On our turning ride, a slip ring hangs on the vertical yaw axis. Its drum turns with the ride; its shaft must not. Please design the piece that holds the shaft still.

Take the yaw axis and the top of the two fixed base beams as datum. The beams are mild steel box tube, 76 mm deep, and their inner faces lie 74.6 mm either side of the axis. The shaft is 18 mm in diameter and ends 24 mm below the beams' top. Its last 22 mm has two flats, 14 mm across, facing along the beams. A cable leaves from its lower end.

The drum is centred by a bearing recess that is milled above the beams after all welding. It runs out slightly, so the shaft needs about 0.1 mm of freedom. The encoder can bear 5 degrees of backlash. Allow 1 N m of drag. It works indoors. Six a year.

The stay has to bridge a gap of 149.2 mm and hold two flats closely, in a place that welding will disturb. It is a strip of S235, 40 wide and 4.76 thick, laser-cut to the gap's length and welded between the beams with its underside 14 mm below their top, where the flats pass through it.

The slot is 14.3 × 22. That leaves 0.15 mm at each flat for the run-out, and 2 mm at each end. The flats are 11.3 mm long, so the shaft can turn 0.15 / 5.65 rad, or 1.5 degrees, each way: 3 degrees in all, within the 5 allowed.

Of the slot, the laser cuts only a starting hole. The rest is milled after welding, in the same set-up as the bearing recess, so that the two line up. Its 4 mm corners suit an 8 mm cutter. The drag of 1 N m puts up to 1 / 0.00565 = 177 N on the slot's edge, as the run-out can leave only one edge touching.

The part in build123d (millimetres):

```python
"""Torque stay, with its slot as milled. z = 0 is its underside, 14 below the beams' top; z is the yaw axis, and y runs from beam to beam."""

from build123d import *

INCH = 25.4
T5 = 4.76
BEAM = (2 * INCH, 3 * INCH, INCH / 8)  # box tube: wide, high, wall; only the width counts here
BEARER_Y = 100
SLIP_SHAFT = 18
SLIP_FLATS = 14
TORQUE_SLOT = (SLIP_FLATS + 0.3, SLIP_SHAFT + 4, 4)  # wide, long, corner; the shaft floats in it by the drum's run-out
Z = Vector(0, 0, 1)


def plate(outline, t, corner, *holes):
    """A flat piece on z = 0 with rounded corners; each set of holes is (diameter, centres)."""
    with BuildPart() as flat:
        with BuildSketch() as sketch:
            Polygon(*outline, align=None)
            fillet(sketch.vertices(), corner)
            for d, centres in holes:
                with Locations(*centres):
                    Circle(d / 2, mode=Mode.SUBTRACT)
        extrude(amount=t, dir=Z)
    return flat.part


def oblong(w, h, x=0, y=0):
    return [(x - w / 2, y - h / 2), (x + w / 2, y - h / 2), (x + w / 2, y + h / 2), (x - w / 2, y + h / 2)]


with BuildPart() as stay:
    add(plate(oblong(40, 2 * BEARER_Y - BEAM[0]), T5, 2))
    with BuildSketch():
        RectangleRounded(*TORQUE_SLOT)
    extrude(amount=T5, mode=Mode.SUBTRACT)

result = stay.part
```
